- Covers the open hub at the elbow end of a robot's upper arm, over the joint's screws and a grease plug.
- The hub's rim is flat, 174 mm inside and about 212 mm outside.
- Three M5 threads, 10 mm deep, are evenly spaced on a 193 mm circle in that rim.
- Screws and plug lie well below the rim.
- The joint behind is sealed by itself. This part keeps off weld spatter and grinding dust.
- No load but its own weight and the arm's swing.
- Removed at each greasing. 60 a year.

Since the joint seals itself, this only has to be a spatter shield that comes off quickly.

It is a flat disc, laser-cut from 2 mm DC01 sheet and powder-coated. Steel takes spatter better than a plastic lid would. The diameter is 206 mm: it laps the rim by 16 mm and stays 3 mm inside the hub's edge, so its edge does not stand out to catch a hose.

Three 5.5 mm holes match the hub's threads. Three screws hold a 0.5 kg disc easily, and fewer screws mean quicker greasing. An M5 × 10 screw through 2 mm of sheet leaves 8 mm in the thread.

The model, in FreeCAD:

```python
"""Elbow cap."""

import math
import FreeCAD as App
import Part
from FreeCAD import Vector

hub_r = (140, 108)
hub_wall = 21
cap_t = 2
CLEAR = {3: 3.4, 4: 4.5, 5: 5.5, 6: 6.6, 8: 9, 10: 11, 12: 13.5, 16: 17.5, 20: 22}


def bolt_circle(pcd, count, start):
    angles = [math.radians(start + 360 * k / count) for k in range(count)]
    return [Vector(pcd / 2 * math.cos(a), pcd / 2 * math.sin(a), 0) for a in angles]


def cap_holes(radius):
    return bolt_circle(2 * radius - hub_wall - 2, 3, 180)


def hub_cap(radius):
    cap = Part.makeCylinder(radius - 5, cap_t)
    holes = [Part.makeCylinder(CLEAR[5] / 2, cap_t, p) for p in cap_holes(radius)]
    return cap.cut(holes)


def make_elbow_cap():
    return hub_cap(hub_r[1])


result = make_elbow_cap()
Part.show(result)
```
